- Turns the hand's swing into the stroke of a priming pump's rod.
- Datum: the fulcrum pin's centre; x along the handle, y up when the handle is level.
- Fulcrum: a vertical post ending in an eye 11.5 mm thick and 32.7 mm across. It must guide the lever sideways.
- Rod pin at x = -64.5, y = -59.2, through an eye 8.5 mm thick and 26.7 mm across.
- Both pins are 9.4 mm. Their clips sit 11.5 mm from the middle plane.
- Handle: round end, 20.9 mm across and 47 mm long, from x = 62 to 109 at y = 8.5. A 1/4-20 thumbscrew at x = 98 holds it from below.
- Swing: handle from level to 60° down. With it level, the pump's neck is 24 mm below the rod pin.
- Loads: 250 N at x = 459; 1,900 N at the rod pin, 2,200 N at the fulcrum.
- Outdoors; 1,000 a year.

Two eyes and a round handle end, all in one plane, suggest a channel with a socket at its end. Sand-cast aluminium A356 gives that shape in one piece. It is cast on its side, with draft from the middle plane and cores for the slots.

The body is 22 mm thick, just inside the clips. The fork leaves 1 mm to each side of the rod's eye. At the fulcrum two 25 mm pads are milled 12 mm apart, because a cast slot would be too loose to guide the handle. The cheeks there are 5 mm thick: 2,200/(2 × 5 × 9.4) = 23 MPa under the pin.

The arm curves down to a nose of 16.5 mm radius, which stays about 8 mm above the neck. The pocket is open below, so the post stays free through the whole swing.

The socket is reamed to 21 mm, for 0.1 mm of play. A boss gives the thumbscrew 16 mm of thread.

The model, in FreeCAD:

```python
"""Lever."""

import FreeCAD as App
import Part
from FreeCAD import Vector
from math import cos, radians, sin, sqrt, tan

UNC_1_4 = (6.35, 25.4 / 20)
DRAFT = 2
CAST_R = 2
LEVER_T, LEVER_TOP, LEVER_EDGE_R = 22, 23.5, 1.2
NOSE_R, ARM_R, ARM_X, ARM_THROAT, ARM_END = 16.5, 84.5, 18, 118, 167.5  # the arm is an arc about (ARM_X, ARM_Y)
ARM_Y = LEVER_TOP - NOSE_R - ARM_R
NOSE = Vector(ARM_X + ARM_R * cos(radians(ARM_END)), ARM_Y + ARM_R * sin(radians(ARM_END)), 0)
LOBE_FRONT, LOBE_BACK, LOBE_Y, THROAT_R = -3.5, 31, -29, 11
SOCKET_START, SOCKET_END, SOCKET_BOTTOM, SOCKET_W, SOCKET_Y = 45, 109, -13.5, 36, 8.5
SOCKET_D, SOCKET_DEPTH = 21, 47  # reamed
SOCKET_FLAT, BOSS_X, BOSS_L, BOSS_W, BOSS_Y = 18, 98, 16, 14, -18
FORK_W, FORK_DEPTH, POCKET_W, POCKET_R, POCKET_END, POCKET_BACK_L = 10.5, 15, 13.5, 18, 52, 49
PAD_D, PAD_GAP = 25, 12  # two milled pads in the pocket guide the lever on the post's eye
PIN_HOLE = 9.53  # 3/8 in reamer

ORIGIN = Vector(0, 0, 0)
X, Y, Z = Vector(1, 0, 0), Vector(0, 1, 0), Vector(0, 0, 1)


def polar(center, r, angle):
    """The point at an angle on a circle."""
    return center + Vector(cos(radians(angle)), sin(radians(angle)), 0) * r


def arc(center, r, a, b):
    """The short arc about a center, from unit direction a to unit direction b."""
    middle = (a + b).normalize()
    return Part.Arc(center + a * r, center + middle * r, center + b * r).toShape()


def edges_at(shape, z):
    """The edges that lie at a height."""
    return [e for e in shape.Edges if all(abs(v.Z - z) < 0.01 for v in e.Vertexes)]


def drilled(d, depth, start, direction):
    """A blind hole from a start point, with the drill's point."""
    hole = Part.makeCylinder(d / 2, depth, start, direction)
    return hole.fuse(Part.makeCone(d / 2, 0, 0.3 * d, start + direction * depth, direction))


def polygon_outline(corners, z):
    """A counterclockwise polygon of (x, y, corner radius) at height z, drawn in by the draft."""
    inset = z * tan(radians(DRAFT))
    points = [Vector(x, y, z) for x, y, r in corners]
    along = [(b - a).normalize() for a, b in zip(points, points[1:] + points[:1])]
    inward = [Vector(-u.y, u.x, 0) for u in along]

    bends = []  # start, end and arc of each corner
    for k, point in enumerate(points):
        m, n, r = inward[k - 1], inward[k], corners[k][2]
        miter = (m + n) * (1 / (1 + m.dot(n)))
        if r == 0:
            p = point + miter * inset
            bends.append((p, p, None))
            continue
        if m.cross(n).z < 0:
            r = -r  # a hollow corner has its center outside
        center = point + miter * r
        bends.append((
            center - m * (r - inset),
            center - n * (r - inset),
            arc(center, r - inset, m * -1, n * -1),
        ))

    edges = []
    for (start, end, bend), following in zip(bends, bends[1:] + bends[:1]):
        if bend:
            edges.append(bend)
        edges.append(Part.makeLine(end, following[0]))
    return Part.Wire(edges)


def drafted(corners, height):
    """A polygon with rounded corners, raised from z = 0 with draft."""
    return Part.makeLoft([polygon_outline(corners, 0), polygon_outline(corners, height)], True, True)


def lever_pockets(pad_gap):
    """The fork at the nose and the pocket at the fulcrum, drawn on past the lever's outline."""
    x0, x1, y1 = -FORK_DEPTH, 3 * NOSE_R - FORK_DEPTH, 1.75 * NOSE_R
    fork = drafted([(x0, -y1, 0), (x1, -y1, 0), (x1, y1, 0), (x0, y1, 0)], FORK_W / 2)
    fork = fork.makeFillet(CAST_R, edges_at(fork, FORK_W / 2))
    fork = fork.rotated(ORIGIN, Z, ARM_END + 90).translated(NOSE)

    roof = polar(ORIGIN, POCKET_R, POCKET_END)
    back = polar(roof, POCKET_BACK_L, POCKET_END - 90)
    # the front and the roof meet here, before rounding
    peak = polar(ORIGIN, POCKET_R / cos(radians((180 - POCKET_END) / 2)), (POCKET_END + 180) / 2)
    pocket = drafted(
        [
            (peak.x, peak.y, POCKET_R),
            (-POCKET_R, 2 * LOBE_Y, 0),
            (back.x, 2 * LOBE_Y, 0),
            (back.x, back.y, 0),
        ],
        POCKET_W / 2,
    )
    pocket = pocket.makeFillet(CAST_R, edges_at(pocket, POCKET_W / 2))

    pad_h = (POCKET_W - pad_gap) / 2
    pad = Part.makeCone(
        PAD_D / 2, PAD_D / 2 - pad_h * tan(radians(DRAFT)), pad_h, Vector(0, 0, POCKET_W / 2), Vector(0, 0, -1)
    )
    half = fork.fuse(pocket.cut(pad))
    return half.fuse(half.mirror(ORIGIN, Z)).removeSplitter()


def lever_outline(z):
    """The lever's outline at a height above its middle plane, drawn in by the draft."""
    inset = z * tan(radians(DRAFT))
    arm = Vector(ARM_X, ARM_Y, z)
    nose = Vector(NOSE.x, NOSE.y, z)
    back_r, belly_r = ARM_R + NOSE_R - inset, ARM_R - NOSE_R + inset

    corners = [
        polar(arm, ARM_R - NOSE_R, ARM_THROAT),
        Vector(LOBE_FRONT, LOBE_Y, z),
        Vector(LOBE_BACK, LOBE_Y, z),
        Vector(SOCKET_START, SOCKET_BOTTOM, z),
        Vector(SOCKET_START + CAST_R, SOCKET_Y, z),
        Vector(SOCKET_START + CAST_R, LEVER_TOP, z),
        Vector(ARM_X, LEVER_TOP, z),
    ]
    along = [(b - a).normalize() for a, b in zip(corners, corners[1:])]
    inward = [Vector(-u.y, u.x, 0) for u in along]

    def corner(k, distance):
        """A corner moved in by the same distance from both of its sides."""
        m, n = inward[k - 1], inward[k]
        return corners[k] + (m + n) * (distance / (1 + m.dot(n)))

    # the throat's arc touches the belly and the front of the lobe
    w = corners[0] - inward[0] * THROAT_R - arm
    s = w.dot(along[0])
    reach = ARM_R - NOSE_R - THROAT_R
    throat = arm + w + along[0] * (-s - sqrt(s * s - w.dot(w) + reach**2))
    outward = (throat - arm).normalize()
    belly_end = arm + outward * belly_r
    throat_end = throat + inward[0] * (THROAT_R + inset)

    lobe_r = 2 * CAST_R
    front, rear = corner(1, lobe_r), corner(2, lobe_r)
    front_start = front - inward[0] * (lobe_r - inset)
    front_end = front - inward[1] * (lobe_r - inset)
    rear_start = rear - inward[1] * (lobe_r - inset)
    rear_end = rear - inward[2] * (lobe_r - inset)
    ends = [corner(k, inset) for k in (3, 4, 5)]

    top = Vector(ARM_X, LEVER_TOP - inset, z)
    back_end, belly_start = polar(arm, back_r, ARM_END), polar(arm, belly_r, ARM_END)
    return Part.Wire([
        Part.Arc(top, polar(arm, back_r, (90 + ARM_END) / 2), back_end).toShape(),
        Part.Arc(back_end, polar(nose, NOSE_R - inset, ARM_END + 90), belly_start).toShape(),
        Part.Arc(belly_start, polar(arm, belly_r, (ARM_THROAT + ARM_END) / 2), belly_end).toShape(),
        arc(throat, THROAT_R + inset, outward, inward[0]),
        Part.makeLine(throat_end, front_start),
        arc(front, lobe_r - inset, inward[0] * -1, inward[1] * -1),
        Part.makeLine(front_end, rear_start),
        arc(rear, lobe_r - inset, inward[1] * -1, inward[2] * -1),
        Part.makeLine(rear_end, ends[0]),
        Part.makeLine(ends[0], ends[1]),
        Part.makeLine(ends[1], ends[2]),
        Part.makeLine(ends[2], top),
    ])


def lever_casting():
    """The lever's outside, with draft from its middle plane."""
    boss, rise = (BOSS_X - BOSS_L / 2, BOSS_X + BOSS_L / 2), SOCKET_BOTTOM - BOSS_Y
    socket = drafted(
        [
            (LOBE_BACK, SOCKET_BOTTOM, 0),
            (boss[0] - rise, SOCKET_BOTTOM, CAST_R),
            (boss[0], BOSS_Y, CAST_R),
            (boss[1], BOSS_Y, CAST_R),
            (SOCKET_END, SOCKET_BOTTOM, CAST_R),
            (SOCKET_END, LEVER_TOP, CAST_R),
            (LOBE_BACK, LEVER_TOP, 0),
        ],
        SOCKET_W / 2,
    )
    gable = Part.Face(Part.makePolygon([
        Vector(0, BOSS_Y, 0),
        Vector(0, LEVER_TOP, 0),
        Vector(0, LEVER_TOP, SOCKET_FLAT / 2),
        Vector(0, SOCKET_Y, SOCKET_W / 2),
        Vector(0, BOSS_Y, BOSS_W / 2),
        Vector(0, BOSS_Y, 0),
    ])).extrude(X * SOCKET_END)
    gable = gable.makeFillet(CAST_R, edges_at(gable, SOCKET_W / 2))
    # the socket's inner end slopes out through the lever's side face
    slope = Part.Face(Part.makePolygon([
        Vector(SOCKET_START - LEVER_T / 4, -SOCKET_END, 0),
        Vector(2 * SOCKET_END, -SOCKET_END, 0),
        Vector(2 * SOCKET_END, -SOCKET_END, SOCKET_W),
        Vector(SOCKET_START + (SOCKET_W - LEVER_T / 2) / 2, -SOCKET_END, SOCKET_W),
        Vector(SOCKET_START - LEVER_T / 4, -SOCKET_END, 0),
    ])).extrude(Y * (2 * SOCKET_END))
    socket = socket.common(gable).common(slope)

    lever = Part.makeLoft([lever_outline(0), lever_outline(LEVER_T / 2)], True, True)
    lever = lever.makeFillet(LEVER_EDGE_R, edges_at(lever, LEVER_T / 2))
    half = lever.fuse(socket).removeSplitter()
    return half.fuse(half.mirror(ORIGIN, Z)).removeSplitter()


pins = [Part.makeCylinder(PIN_HOLE / 2, 2 * LEVER_T, p - Z * LEVER_T) for p in (ORIGIN, NOSE)]
bore = drilled(SOCKET_D, SOCKET_DEPTH, Vector(SOCKET_END, SOCKET_Y, 0), Vector(-1, 0, 0))
screw = Part.makeCylinder(UNC_1_4[0] / 2, SOCKET_Y - BOSS_Y, Vector(BOSS_X, BOSS_Y, 0), Y)

result = lever_casting().cut(lever_pockets(PAD_GAP))
for hole in (*pins, bore, screw):
    result = result.cut(hole)
result = result.removeSplitter()
Part.show(result)
```
